When a spray gun is set down on its manifold, trigger air at up to 7 bar has to cross the joint. This part carries it, and also stops the gun turning about its lock, which is 16.5 mm further forward.

Datum is the joint face. Above it, in the gun's aluminium body, is a 5 mm hole, 7 mm deep, continuing as a 3 mm air way. Below it, in the stainless manifold, is a reamed 6 mm bore, 6.5 mm deep, with a 60° mouth opening to 7.2 mm.

The part stays with the gun. It goes in and out at every cleaning, and operators set the gun down as much as 1.5 mm to one side. Air pressure here should lift the gun as little as possible. Seal with a 4.2 × 1 O-ring. 1,500 a year.

A ring that seals sideways in the reamed bore lifts the gun only by the bore's area: 28.3 mm² × 0.7 MPa = 20 N. A face seal would spread the pressure wider and need squeezing as well.

The foot is 5.9 mm across and 6 mm long, so it fits the bore closely enough to stop twist. It tapers to 3.8 mm at the end. Against the 7.2 mm mouth that finds the hole from (7.2 − 3.8) / 2 = 1.7 mm aside.

The O-ring groove starts 1.5 mm below the joint, with a 4.4 mm root. This squeezes the cord 20%, high for a sliding ring, but 1 mm cord needs it for its tolerance. The wall under the groove is 0.7 mm round the 3 mm air way.

The upper 6 mm is 5.03 mm in diameter and pressed into the body up to the foot's shoulder, with a tapered lead. Turned from 303 stainless.

The model, in FreeCAD:

```python
"""Air tube, lying along x: x = 0 is the joint face, and +x points down into the manifold."""

import FreeCAD as App
import Part
from FreeCAD import Vector

TUBE_D = 5
TUBE_BORE = 3
TUBE_IN = 6
FOOT_D, FOOT_L, FOOT_RING_AT = 6, 6, 1.5  # the foot seals sideways in a bore, so the ring's squeeze doesn't lift the gun
FINE_GLAND, FINE_GROOVE = 0.8, 1.5  # for a 1 mm cord: depth from the bore's wall to the groove's root, and the groove's width


def groove(x, width, d, root):
    return (x, d), (x, root), (x + width, root), (x + width, d)


TUBE_OUT = [(-TUBE_IN, TUBE_D - 0.5), (0.6 - TUBE_IN, TUBE_D + 0.03), (0, TUBE_D + 0.03), (0, FOOT_D - 0.1),
            *groove(FOOT_RING_AT, FINE_GROOVE, FOOT_D - 0.1, FOOT_D - 2 * FINE_GLAND), (FOOT_L - 2.2, FOOT_D - 0.1), (FOOT_L, TUBE_BORE + 0.8)]

points = TUBE_OUT + [(FOOT_L, TUBE_BORE), (-TUBE_IN, TUBE_BORE)]

profile = Part.makePolygon([Vector(x, d / 2, 0) for x, d in points + points[:1]])
result = Part.Face(profile).revolve(Vector(0, 0, 0), Vector(1, 0, 0), 360)

Part.show(result)
```
